- Roof over the battery and electronics of a hexacopter; 60 a year, outdoors in dry weather.
- Datum: centre of the deck, X forward, Z up, mm.
- It rests on four posts with M3 threads at (±58, ±84), tops at z = 30.
- It holds two upright masts of 3.9 mm diameter, at radius 136, 150° and 330°, and lifts off with them. Loose feet below guide their ends. Each mast sees about 1 N sideways at z = 208.
- Panels stand below its edge: at y = ±112 up to z = 11, at x = 145 up to z = 24.5.
- A battery 77 wide, its top at z = 64.5, goes in and out at the rear. A hoop over it, at x = ±8 and y = ±43.5, reaches z = 69.8.
- Latch knobs come to within 152 of the centre at 30°, 150°, 210° and 330°.
- Warm air must get out.

A faceted shell with bosses at odd heights would need a costly mould, and 60 a year don't repay one. I sinter it from PA12 with a 1.5 mm wall.

The roof slopes down to edges that end just above the panels, so cover and panels never fight for the same seat. Its corner facets follow the ring of latch knobs and stay about 2 mm inside them. The roof's underside is at z = 68 in front, too low for the hoop, so behind x = 20 it steps up by 2.5 mm and clears the hoop by 0.7 mm.

At each post a well with a 3 mm floor sinks the screw's head into the roof. Each mast is bonded in a 9 mm boss that runs from post height up to the skin. Those 25 mm or so of bore hold it upright. The rear is cut open 84 mm wide for the pack, and a slot in each flank, 40 × 3 mm seen from above, lets warm air out.

The model, in FreeCAD:

```python
"""Cover. Z counts from the ground here: the deck, z = 0 in the brief, lies at DECK_Z = 461.52."""

import math

import FreeCAD as App
import Part
from FreeCAD import Vector

M3_CLEAR = 3.4
BAY_Z = 422
BAY_H = 38
TOP_T = 1.52
DECK_Z = BAY_Z + BAY_H + TOP_T
WALL, COVER_WALL = 2, 1.5
SHOULDER, EAVE, RIDGE = (108, 112, 476), (145, 50, 490), (116, 60, 531)  # corners of each corner facet
SKIRT_Z, STEP_X, STEP_H = 410, 20, 2.5
VENT, VENT_TURN, VENT_SIZE = (-17, 78), 56, (40, 3)
HATCH_W, HATCH_X = 84, -113
MAST_BOSS, MAST_BORE = 9, 4.2  # the masts are bonded in the cover and lift off with it, so their compasses keep their heading
POST_AT, POST_H, WELL_D, WELL_FLOOR = (58, 84), 30, 8, 3
MAST_R = 136
MAST_ARMS = (150, 330)
SIDES = (1, -1)
QUARTERS = [(x, y) for x in SIDES for y in SIDES]


def polar(radius, angle):
    return radius * math.cos(math.radians(angle)), radius * math.sin(math.radians(angle))


POST_HOLES = [(sx * POST_AT[0], sy * POST_AT[1]) for sx, sy in QUARTERS]
MAST_HOLES = [polar(MAST_R, a) for a in MAST_ARMS]


def cover_body(inset):
    """The faceted solid under the cover's skin (inset 0) or under its inner face (inset COVER_WALL)."""
    facets = []
    for sx, sy in QUARTERS:
        a, b, c = (Vector(sx * x, sy * y, z) for x, y, z in (SHOULDER, EAVE, RIDGE))
        normals = [(b - a).cross(c - a)]
        if sx > 0:
            normals.append((c - a).cross(Vector(1, 0, 0)))
        if sy > 0:
            normals.append((c - b).cross(Vector(0, 1, 0)))
        for normal in normals:
            facets.append((c, normal if normal.z > 0 else normal * -1))
    if inset:
        half = 2 * EAVE[0]
        rim = [(half, half), (-half, half)]
    else:
        rim = [SHOULDER[:2], (-SHOULDER[0], SHOULDER[1]), (-EAVE[0], EAVE[1]), (-EAVE[0], -EAVE[1])]
    rim += [(-x, -y) for x, y in rim]
    points = [Vector(x, y, DECK_Z - inset) for x, y in rim]
    body = Part.Face(Part.makePolygon(points + points[:1])).extrude(Vector(0, 0, RIDGE[2] + STEP_H - DECK_Z))
    size = 2000
    for point, normal in facets:
        above = Part.makeBox(size, size, size, Vector(-size / 2, -size / 2, -inset))
        place = App.Placement(point, App.Rotation(Vector(0, 0, 1), normal))
        body = body.cut(above.transformed(place.toMatrix()))
    step = Part.makeBox(EAVE[0], 2 * SHOULDER[1], 2 * STEP_H, Vector(STEP_X - inset, -SHOULDER[1], RIDGE[2] - inset))
    return body.cut(step)


def slot(length, width, height):
    r = width / 2
    x = length / 2 - r
    wire = Part.Wire([
        Part.LineSegment(Vector(-x, -r, 0), Vector(x, -r, 0)).toShape(),
        Part.Arc(Vector(x, -r, 0), Vector(x + r, 0, 0), Vector(x, r, 0)).toShape(),
        Part.LineSegment(Vector(x, r, 0), Vector(-x, r, 0)).toShape(),
        Part.Arc(Vector(-x, r, 0), Vector(-x - r, 0, 0), Vector(-x, -r, 0)).toShape(),
    ])
    return Part.Face(wire).extrude(Vector(0, 0, height))


skin, seat = cover_body(0), DECK_Z + POST_H
posts = [Part.makeCylinder(WELL_D / 2 + WALL, POST_H, Vector(x, y, seat)) for x, y in POST_HOLES]
posts += [Part.makeCylinder(MAST_BOSS / 2, RIDGE[2] - seat, Vector(x, y, seat)) for x, y in MAST_HOLES]
cover = skin.cut(cover_body(COVER_WALL))
cover = cover.multiFuse([post.common(skin) for post in posts]).removeSplitter()

cover = cover.cut(Part.makeBox(EAVE[0], HATCH_W, RIDGE[2] - SKIRT_Z, Vector(HATCH_X - EAVE[0], -HATCH_W / 2, SKIRT_Z)))  # the battery's way out
for x, y in POST_HOLES:
    cover = cover.cut(Part.makeCylinder(WELL_D / 2, POST_H, Vector(x, y, seat + WELL_FLOOR)))
    cover = cover.cut(Part.makeCylinder(M3_CLEAR / 2, RIDGE[2] - DECK_Z, Vector(x, y, DECK_Z)))
for x, y in MAST_HOLES:
    cover = cover.cut(Part.makeCylinder(MAST_BORE / 2, RIDGE[2], Vector(x, y, 0)))
for s in SIDES:
    vent = slot(*VENT_SIZE, RIDGE[2] + STEP_H - DECK_Z)
    vent.rotate(Vector(0, 0, 0), Vector(0, 0, 1), -s * VENT_TURN)
    vent.translate(Vector(VENT[0], s * VENT[1], DECK_Z))
    cover = cover.cut(vent)

result = cover.removeSplitter()
Part.show(result)
```
